At the nose of a quadcopter, between two plates 20 mm apart, this part holds a camera 19 mm wide and high with a body 10 mm deep. M2 side screws, 4 mm behind the camera's face, hold it at any tilt from level to 45°. From the frame's centre, y toward the tail, the screws sit 10.3 mm above the lower plate and move from y = −60.9 when level to −55.3 at full tilt. The 14 mm lens looks forward and swings up between two knurled spacers, 5 mm across, at (±10.5, −67.2). A notch in the upper plate lets the lens through. Pockets 20 mm wide take the camera's corners as it tilts: 1 mm deep in the lower plate, from y = −59.6 to −53.8, and 0.8 mm deep in the upper, from −64.4 to −51. The plates reach forward to y = −77 in two points, 11 mm either side of the centreline. A crash can push the nose back with 100 N. The workshop builds 300 a year and cannot print rubbery plastics.

Two cheeks have to grip the camera and also take a blow, so I print them in PA12 powder, joined by a low bridge behind the camera. At 300 a year a mould would not pay.

The cheeks stand 19.5 mm apart, so the side screws draw them onto the 19 mm camera. Each has a level slot, 9.4 x 2.6 mm, which gives an M2 screw the 5.6 mm of slide that the tilt needs. The 5.3 mm bores slip over the spacers as printed. At 19.8 mm high, the mount is held between the plates with 0.2 mm to spare.

In front, the cheeks follow the plates' points and lead a head-on blow into the spacers. A U-shaped opening, 17 mm wide and open at the top, clears the lens. The bridge is bevelled toward the camera's back.

The part in CadQuery (millimetres):

```python
"""Camera mount. Two cheeks that follow the fangs, joined by a low bridge behind the camera. It slides onto the nose standoffs; the plates shut it in."""

import cadquery as cq

NOSE_POST = (10.5, -67.2)
FANG = [(11, -78, 0.5), (15.4, -68.5, 18)]
POST_D = 5
POST_L = 20
CAMERA_GAP = 19.5  # the side screws draw the cheeks onto the camera, and so hard against the standoffs
PIVOT_Y, PIVOT_Z = -58.5, 10.3  # middle of the slots; z from the lower plate
PIVOT_SLOT_L, PIVOT_SLOT_W = 9.4, 2.6
MAIN_RELIEF = (-59.6, -53.8, 1)  # the lower plate's pocket for the camera: front, rear and depth
SLIP_BORE, BORE_MOUTH = POST_D + 0.3, POST_D + 0.7  # slides over the knurl as printed, and its lead-in
LENS_WAY = 17  # bares the standoffs, which leave 16 for the lens
BARED_Y, BARED_Z = -69.4, 5  # a standoff is bare behind and above these, where its sleeve would thin out to nothing
CHEEK_H = POST_L - 0.2
CHEEK_REAR = -51
CHEEK_HOOK = [(LENS_WAY / 2, NOSE_POST[1], 0), (LENS_WAY / 2, -65.1, 0), (6.8, -65.1, 0.8), (6.8, -67.6, 4)]  # ends ahead of the camera
CHEEK = [(CAMERA_GAP / 2, CHEEK_REAR, 0), (CAMERA_GAP / 2, NOSE_POST[1], 0), *CHEEK_HOOK, *FANG, (13.1, CHEEK_REAR, 0.8)]
BRIDGE_FRONT = MAIN_RELIEF[1]
BRIDGE_T, BRIDGE_BEVEL = 2.5, 1.8  # the camera's back leans over the bevel


def prism(corners, height):
    """A prism through corners (x, y, radius)."""
    body = cq.Workplane("XY").polyline([c[:2] for c in corners]).close().extrude(height)
    for x, y, radius in corners:
        if radius:
            corner = cq.selectors.NearestToPointSelector((x, y, height / 2))
            body = body.edges("|Z").edges(corner).fillet(radius)
    return body


cheek = prism(CHEEK, CHEEK_H)
bridge = (
    cq.Workplane("YZ")
    .polyline([(BRIDGE_FRONT, 0), (CHEEK_REAR, 0), (CHEEK_REAR, BRIDGE_T), (BRIDGE_FRONT + BRIDGE_BEVEL, BRIDGE_T),
               (BRIDGE_FRONT, BRIDGE_T - BRIDGE_BEVEL)])
    .close()
    .extrude(CAMERA_GAP / 2, both=True)
)
underside = cq.Workplane(cq.Plane(origin=(0, NOSE_POST[1], 0), xDir=(1, 0, 0), normal=(0, 0, -1)))
mount = (
    bridge.union(cheek)
    .union(cheek.mirror("YZ"))
    .copyWorkplane(underside)
    .pushPoints([(NOSE_POST[0], 0), (-NOSE_POST[0], 0)])
    .cskHole(SLIP_BORE, BORE_MOUTH, 60)
)

# The way for the lens is open at the top, so that it can swing up into the top plate's notch
lens_way = (
    cq.Workplane("XZ", origin=(0, PIVOT_Y, 0))
    .center(0, PIVOT_Z + CHEEK_H / 2)
    .slot2D(CHEEK_H + LENS_WAY, LENS_WAY, 90)
    .extrude(PIVOT_Y - FANG[0][1])
)
bared = (
    cq.Workplane("XY", origin=(0, BARED_Y, BARED_Z))
    .box(CAMERA_GAP, PIVOT_Y - BARED_Y, CHEEK_H, centered=(True, False, False))
)
pivot_slots = (
    cq.Workplane("YZ")
    .center(PIVOT_Y, PIVOT_Z)
    .slot2D(PIVOT_SLOT_L, PIVOT_SLOT_W)
    .extrude(CAMERA_GAP, both=True)
)

result = mount.cut(lens_way).cut(bared).cut(pivot_slots)
```
